A leaning trike's deck is tied to its front frame by a link, and this post holds the link's fixed end. It stands against the flat front face of a steel beam that reaches from 230 to 280 mm above the floor, with its edges rounded to 3.75 mm, and carries an 8 mm bored ball whose centre lies 10 mm ahead of that face and 367 mm up; a spacer under the ball, with a 12.5 mm foot, needs a seat at 357 mm. The link pulls or pushes roughly level with up to 2.1 kN, in rain and road salt, and 200 posts are needed a year.

The post is a cantilever from the top of the beam's flat face, at 276 mm, to the ball, 91 mm long. Its axis must lie 10 mm ahead of the face, so a round bar of 20 mm just touches the beam along its side and can be welded there. Bending is 2,100 × 91/785 = 243 MPa, which S355, with a yield strength of 345 MPa in a 20 mm bar, carries with a margin of about 1.4.

It is turned from bar, 130 mm long. The foot starts 3 mm below the beam, so the whole flat of the face, 42.5 mm high between the beam's rounded edges, is available for weld. The last 3 mm at the top taper from 20 to 14 mm, which still seats the 12.5 mm spacer fully.

An M8 thread, 18 mm deep, takes the ball's screw. It ends well above the beam, so the most heavily bent section stays solid.

The model, in build123d:

```python
"""Link post, upright along z: z = 0 is its foot, 227 mm above the floor."""

import math
from collections import namedtuple
from build123d import *

Drill = namedtuple("Drill", "at along d depth kind pitch lead", defaults=[None, None, 0])
PITCH = {3: 0.5, 4: 0.7, 5: 0.8, 6: 1.0, 8: 1.25, 10: 1.5, 12: 1.75, 16: 2.0}
PZ = (0, 0, 1)
NZ = (0, 0, -1)
LEAN_Z = 145
BEAM_H = 50
BEAM_Z = 255
HEAD_L = 100
SHIM_T = 2
ARM_T = 15
YOKE_TOP = 65
HEAD_Z = LEAN_Z + YOKE_TOP + SHIM_T
CRANK_Z = HEAD_Z + HEAD_L + SHIM_T
POST_D = 20
POST_LOW = BEAM_Z - BEAM_H / 2 - 3
STOP_POST_L = CRANK_Z + ARM_T - POST_LOW
STOP_POST = [(POST_D - 2, 0), (POST_D, 1), (POST_D, STOP_POST_L - 1), (POST_D - 2, STOP_POST_L)]
BALL_H = 222
BALL_W = 12
BALL_SPACER_L = 4
BALL_SEAT = BALL_W / 2 + BALL_SPACER_L
LEVER_L = BALL_H - BALL_SEAT
LINK_POST_L = LEAN_Z + LEVER_L - POST_LOW
LINK_POST = [*STOP_POST[:2], (POST_D, LINK_POST_L - 3), (14, LINK_POST_L)]
LINK_POST_HOLES = [Drill((0, 0, LINK_POST_L), NZ, 8, 18, "tap")]


def outline(points, inset=0):
    """A face through (x, y) or (x, y, corner radius), drawn inset inside those lines."""
    corners = [(Vector(p[0], p[1]), p[2] if len(p) > 2 else 0) for p in points]
    if sum(a.cross(b).Z for (a, _), (b, _) in zip(corners, corners[1:] + corners[:1])) < 0:
        corners.reverse()
    turns = []
    for (before, _), (corner, radius), (after, _) in zip(corners[-1:] + corners, corners, corners[1:] + corners[:1]):
        come, go = (corner - before).normalized(), (after - corner).normalized()
        angle = math.atan2(come.cross(go).Z, come.dot(go))
        inward = Vector(PZ).cross(come + go).normalized()
        corner = corner + inward * (inset / math.cos(angle / 2))
        radius = radius and radius - math.copysign(inset, angle)
        reach = radius * abs(math.tan(angle / 2))
        turns.append((corner - come * reach, corner + inward * math.copysign(radius * (1 / math.cos(angle / 2) - 1), angle), corner + go * reach))
    edges = []
    for (start, middle, end), (following, _, _) in zip(turns, turns[1:] + turns[:1]):
        if (end - start).length > 1e-6:
            edges.append(Edge.make_three_point_arc(start, middle, end))
        if (following - end).length > 1e-6:
            edges.append(Edge.make_line(end, following))
    return Face(Wire(edges))


def half_section(outside, inside=None):
    """Half the section of a turned piece, from its (diameter, length) points, in the XZ plane."""
    inside = inside or [(0, outside[0][1]), (0, outside[-1][1])]
    return Plane.XZ * outline([(d / 2, *rest) for d, *rest in [*outside, *reversed(inside)]])


def place(point, z_dir=PZ, x_dir=None):
    return Plane(point, x_dir=x_dir, z_dir=z_dir).location


def rod(start, way, d, length, mode=Mode.ADD):
    with Locations(place(start, way)):
        Cylinder(d / 2, length, align=(Align.CENTER, Align.CENTER, Align.MIN), mode=mode)


def drill(holes):
    """Cuts the holes; a tapped one runs on at its core size for three pitches."""
    for hole in holes:
        rod(Vector(hole.at) - Vector(hole.along), hole.along, hole.d, hole.depth + 1, Mode.SUBTRACT)
        if hole.lead:
            with Locations(place(hole.at, hole.along)):
                Cone(hole.d / 2 + hole.lead, hole.d / 2, hole.lead, align=(Align.CENTER, Align.CENTER, Align.MIN), mode=Mode.SUBTRACT)
        if hole.kind == "tap":
            pitch = hole.pitch or PITCH[hole.d]
            rod(hole.at, hole.along, hole.d - pitch, hole.depth + 3 * pitch, Mode.SUBTRACT)


outside = LINK_POST
inside = None
holes = LINK_POST_HOLES

with BuildPart() as piece:
    revolve(half_section(outside, inside), Axis.Z)
    drill(holes)

result = piece.part
```
